A door handle's 11 mm steel shaft turns in a plated zinc barrel, 18 mm across, whose end stands 3.2 proud of the door's inner face. A steel cam is screwed against the shaft's shoulder, 7.4 from that same face. Two steel latch bars swing on the cam's pins, 4.2 to 7.2 from that face, and their round ends come within 8 of the shaft's axis. Something must fill the room between barrel and cam, so that a 200 N pull on the handle doesn't draw the shaft outward. It turns through 90° at each use, is never greased, and may see damp air. We build 3,000 doors a year.

Barrel and cam are 4.2 apart. A plain ring 4.1 long fills that and leaves 0.1 of play, so the handle turns freely without rattling in and out.

Acetal slides dry on zinc and steel and doesn't rust. Steel would need grease and would scrape the plating. At this volume the ring is turned from bar, which needs no mould.

The bore is 11.2, free on the 11 shaft. The outside is 15, so the ring bears on the barrel's end and, at 7.5 from the axis, clears the latch bars by 0.5. A ring as wide as the barrel would jam them. Its face is π/4 × (15² − 11.2²) = 78 mm², and a 200 N pull presses it with 2.6 MPa, which is light for acetal.

CAD program (OpenSCAD, mm):

```openscad
// Cam spacer. z = 0 is its end at the barrel, 3.3 from the door's inner face.
// BAR_Z, CAM_Z and BARREL_END are heights from that face; BAR_T is the latch bars' thickness.

$fn = 96;

BAR_T = 3;
BAR_Z = 4.2;
CAM_Z = BAR_Z + BAR_T + 0.2;
SHAFT_D = 11;
BARREL_END = 3.2;

eps = 0.01;

module make_ring(bore, d, t) {
    difference() {
        cylinder(d = d, h = t);
        translate([0, 0, -eps])
            cylinder(d = bore, h = t + 2 * eps);
    }
}

make_ring(bore = SHAFT_D + 0.2, d = 15, t = CAM_Z - BARREL_END - 0.1);
```
